Three of these gears run between sun and fixed ring in a greased 10:1 robot joint.

- Sun: module 0.4, 20°, 12 teeth, shift +0.4, toothed over 4.4 mm.
- Ring: 108 teeth, shift -0.4, toothed over 4.8 mm.
- Gear centre: 12 mm from the sun's axis.
- Each gear turns on a ball bearing 4 × 11 × 4 mm with 0.013 to 0.020 mm of internal clearance, which must not be used up.
- Washers of 8 mm diameter lie against both ends of the bearing's inner ring.
- Backlash: 0.05 mm in each mesh; sun and ring teeth are thinned by 0.025 mm.
- Peak load: 97 N at each mesh, 194 N on the bearing. Speed on the bearing: 270 rpm.
- The gears are pushed in axially between ring and sun.
- 9,000 a year.

The centre distance settles the teeth: 2 × 12/0.4 - 12 = 48, with a shift of -0.4 to balance the sun. Each tooth is thinned by 0.025 mm for its half of the backlash.

The contact with the small sun decides the material. At 97 N over 4 mm it reaches about 1,200 MPa, so the gear is hobbed in 16MnCr5 and case hardened, with bore and faces ground afterwards.

The gear is 4 mm wide, flush with its bearing, and stays within the teeth of both partners. The washers then touch only the inner ring. The bore is 10.99 mm, a light press of 0.01 mm that leaves some clearance in the bearing. Under the tooth roots there is 3.4 mm of rim, enough to keep the outer ring round. Chamfers of 0.3 mm at both ends lead the teeth in during assembly.

CAD program (CadQuery, mm):

```python
"""Planet gear."""

import math
import cadquery as cq

LEAD_IN = 0.3
PLANET_BEARING = (4, 11, 4, 6.4, 9.5)  # 694
PLANET_GRIP = 0.01  # takes 0.011 at most of the bearing's 0.013 to 0.020 of clearance
PLANET_SEAT = PLANET_BEARING[1] - PLANET_GRIP
MODULE, PRESSURE_ANGLE, SHIFT = 0.4, 20, 0.4
PLANET_TEETH = 48
THINNING = 0.025  # off each tooth: 0.05 of backlash in each mesh, 0.07 of radial room, 17 arcmin at the output with the bearings' play
PLANET_TIP_R = MODULE * (PLANET_TEETH / 2 + 1 - SHIFT)
PLANET_ROOT_R = PLANET_TIP_R - 2.25 * MODULE
PLANET_W = PLANET_BEARING[2]


def polar(radius, angle):
    return radius * math.cos(math.radians(angle)), radius * math.sin(math.radians(angle))


def flank(teeth, shift, thinning, inner, outer, count=5):
    """(radius, half angle of the tooth) up an involute flank."""
    alpha, pitch_r = math.radians(PRESSURE_ANGLE), MODULE * teeth / 2
    base_r = pitch_r * math.cos(alpha)
    at_base = (MODULE * (math.pi / 2 + 2 * shift * math.tan(alpha)) - thinning) / (2 * pitch_r) + math.tan(alpha) - alpha
    first, last = (math.sqrt(max(r / base_r, 1) ** 2 - 1) for r in (inner, outer))
    rolls = [first + (last - first) * k / (count - 1) for k in range(count)]
    return [(base_r * math.hypot(1, t), math.degrees(at_base - t + math.atan(t))) for t in rolls]


def tooth_gap(side, floor_r, width):
    """One gap about +x; side is its flank as (radius, half angle), from the floor to the mouth."""
    upper = [polar(r, half) for r, half in side]
    lower = [polar(r, -half) for r, half in side]
    return (
        cq.Workplane("XY")
        .spline(upper)
        .threePointArc((side[-1][0], 0), lower[-1])
        .spline(lower[::-1])
        .threePointArc((floor_r, 0), upper[0])
        .close()
        .extrude(width)
    )


def tooth_gaps(teeth, shift, root_r, tip_r, width):
    """What the hob takes out of a turned blank; a tooth stays on +x."""
    rise = flank(teeth, shift, THINNING, root_r + 0.4 * MODULE, tip_r + MODULE / 20)
    gap = tooth_gap([(r, 180 / teeth - half) for r, half in rise], root_r, width).val()
    return (
        cq.Workplane("XY")
        .polarArray(0, 180 / teeth, 360, teeth)
        .eachpoint(lambda loc: gap.moved(loc), useLocalCoordinates=True)
    )


planet = (
    cq.Workplane("XY")
    .circle(PLANET_TIP_R)
    .circle(PLANET_SEAT / 2)
    .extrude(PLANET_W)
    .edges("%CIRCLE")
    .chamfer(LEAD_IN)
    .cut(tooth_gaps(PLANET_TEETH, -SHIFT, PLANET_ROOT_R, PLANET_TIP_R, PLANET_W))
)

result = planet
```
